This piece locks both rear arms of a folding quadcopter while the leg under each pivot is down, and frees them when it folds. Measured from the midpoint between the pivots, at the frame's underside, with y running aft, the pivots lie at x ±69 mm with 6 mm sleeves, and two 4.4 mm pegs point down at x ±10, y -27 from shoulders 6 mm below the frame. A hollow 7.2 mm boss of the belly rises round each peg to 8.1 mm below the frame. At each pivot the 2 mm frame floor has two slots, 4.5 × 5.3 mm, centred 6.9 mm either side across the arm, which points 10° aft of abeam; above them the arm's underside lies at 2.15 mm, with 40° grooves, 3.63 × 4.66 mm at the mouth, up to 3.8 mm. Leads fill the first 5.3 mm under the frame out to x ±38. A leg, pointing 25° aft, presses up at each pivot with 255 N, or 480 N in a hard landing; folded, it lets this piece drop 1.5 mm against up to 150 N. We need 3,000 a year, for dry use down to -10 °C.

The piece has to bend at every folding and slide under load, so I choose acetal, injection moulded. One 2.6 mm strap reaches both pivots and sits on the two pegs. The belly's bosses trap it there, in recesses 9 mm wide and 0.5 mm deep.

From peg to pivot it is 65 mm long. A drop of 1.5 mm strains its surface by 1.5 × 2.6 × 1.5 / 65² = 0.14%, which acetal can repeat indefinitely.

Two teeth at each end pass through the slots. Their crests stand 3.65 mm above the frame's underside, so they enter the arm by 1.5 mm. The flanks lean 40° to match the grooves. They hold the arm with 0.04 mm of play a side, and let a turning arm push the strap away once the leg is folded.

Between x = 39 and 48 mm the strap steps down by 6 mm, which takes its middle under the leads and onto the peg shoulders. The mould parts along this cranked upper face and needs no slide. Holes of 6.7 mm clear the sleeves.

The model, in CadQuery:

```python
"""Rear strap. The origin lies 112 mm ahead of the midpoint between its pivots, at the frame's underside; y runs aft and z up."""

import math
import cadquery as cq

SIDES = (1, -1)
FLOOR = 2
REAR_PIVOT = (69, 112)
REAR_SWEEP, REAR_LEG = 10, 25
SLEEVE_D = 6
LOCK_WIDTH, LOCK_SPAN, LOCK_TOP, LOCK_RAMP = 3.8, (4.6, 9.2), 3.65, 40  # teeth of a strap: width along the arm, from and to across it on each side of the pivot, height of the crest, lean of the flanks
STRAP, STRAP_TOP = 2.6, 0  # the legs press its ends flat against the frame
STRAP_WIDTH = 24
STRAP_END = 9.5  # beyond the pivot
CRANK = (39, 48, 6)  # the rear strap's middle lies lower: from x, to x, by
STRAP_PEGS, PEG_D, PEG_SINK = [(s * 10, 85) for s in SIDES], 4.4, (9, 0.5)


def slope(degrees):
    return math.tan(math.radians(degrees))


def strap_plan():
    x, y = REAR_PIVOT
    c, s = math.cos(math.radians(REAR_LEG)), math.sin(math.radians(REAR_LEG))
    tip = [(x + STRAP_END * c - v * s, y + STRAP_END * s + v * c) for v in (-STRAP_WIDTH / 2, STRAP_WIDTH / 2)]
    middle, half = y - x * slope(REAR_LEG), STRAP_WIDTH / 2 / c
    return [(0, middle - half), *tip, (0, middle + half), *[(-px, py) for px, py in tip[::-1]]]


def crank_line(depth):
    """The rear strap's profile at a depth under its upper face, from +x to -x."""
    start, end, drop = CRANK
    half = [(120, -depth), (end + 0.3 * depth, -depth), (start + 0.3 * depth, -depth - drop)]
    return [(x, STRAP_TOP + z) for x, z in half + [(-x, z) for x, z in half[::-1]]]


cranked = (
    cq.Workplane("XZ", origin=(0, 170, 0))
    .polyline(crank_line(0) + crank_line(STRAP)[::-1])
    .close()
    .extrude(140)
    .edges("|Y")
    .filter(lambda e: abs(e.Center().x) < 100)
    .fillet(5)
)

strap = (
    cq.Workplane("XY", origin=(0, 0, -12))
    .polyline(strap_plan())
    .close()
    .extrude(14)
    .edges("|Z")
    .filter(lambda e: abs(e.Center().x) > 50)
    .fillet(STRAP_WIDTH / 2 - 0.5)
    .edges("|Z")
    .filter(lambda e: abs(e.Center().x) < 1)
    .fillet(10)
    .intersect(cranked)
)

# the ramps let a turning arm push the strap away
tooth_length = LOCK_SPAN[1] - LOCK_SPAN[0]
rise = LOCK_TOP - FLOOR
tooth = (
    cq.Workplane("XY", origin=(0, 0, STRAP_TOP - 0.5))
    .rect(LOCK_WIDTH, tooth_length)
    .extrude(FLOOR - STRAP_TOP + 0.5)
    .faces(">Z")
    .workplane()
    .rect(LOCK_WIDTH, tooth_length)
    .workplane(offset=rise)
    .rect(LOCK_WIDTH - 2 * rise * slope(LOCK_RAMP), tooth_length - 2 * rise * slope(3))
    .loft(ruled=True)
)
for side in SIDES:
    for s in SIDES:
        strap = strap.union(
            tooth.translate((0, s * sum(LOCK_SPAN) / 2, 0))
            .rotate((0, 0, 0), (0, 0, 1), side * REAR_SWEEP)
            .translate((side * REAR_PIVOT[0], REAR_PIVOT[1], 0))
        )

sleeve_holes = (
    cq.Workplane("XY", origin=(0, 0, -5))
    .pushPoints([(s * REAR_PIVOT[0], REAR_PIVOT[1]) for s in SIDES])
    .circle((SLEEVE_D + 0.7) / 2)
    .extrude(6)
)
peg_holes = cq.Workplane("XY", origin=(0, 0, -12)).pushPoints(STRAP_PEGS).circle((PEG_D + 0.2) / 2).extrude(13)
strap = strap.cut(sleeve_holes).cut(peg_holes)

sink_top = STRAP_TOP - CRANK[2] - STRAP + PEG_SINK[1]
sink_height = sink_top + 12
for x, y in STRAP_PEGS:
    sink = cq.Solid.makeCone(
        PEG_SINK[0] / 2,
        PEG_SINK[0] / 2 + sink_height * slope(3),
        sink_height,
        cq.Vector(x, y, sink_top),
        cq.Vector(0, 0, -1),
    )
    strap = strap.cut(cq.Workplane(obj=sink))

result = strap
```
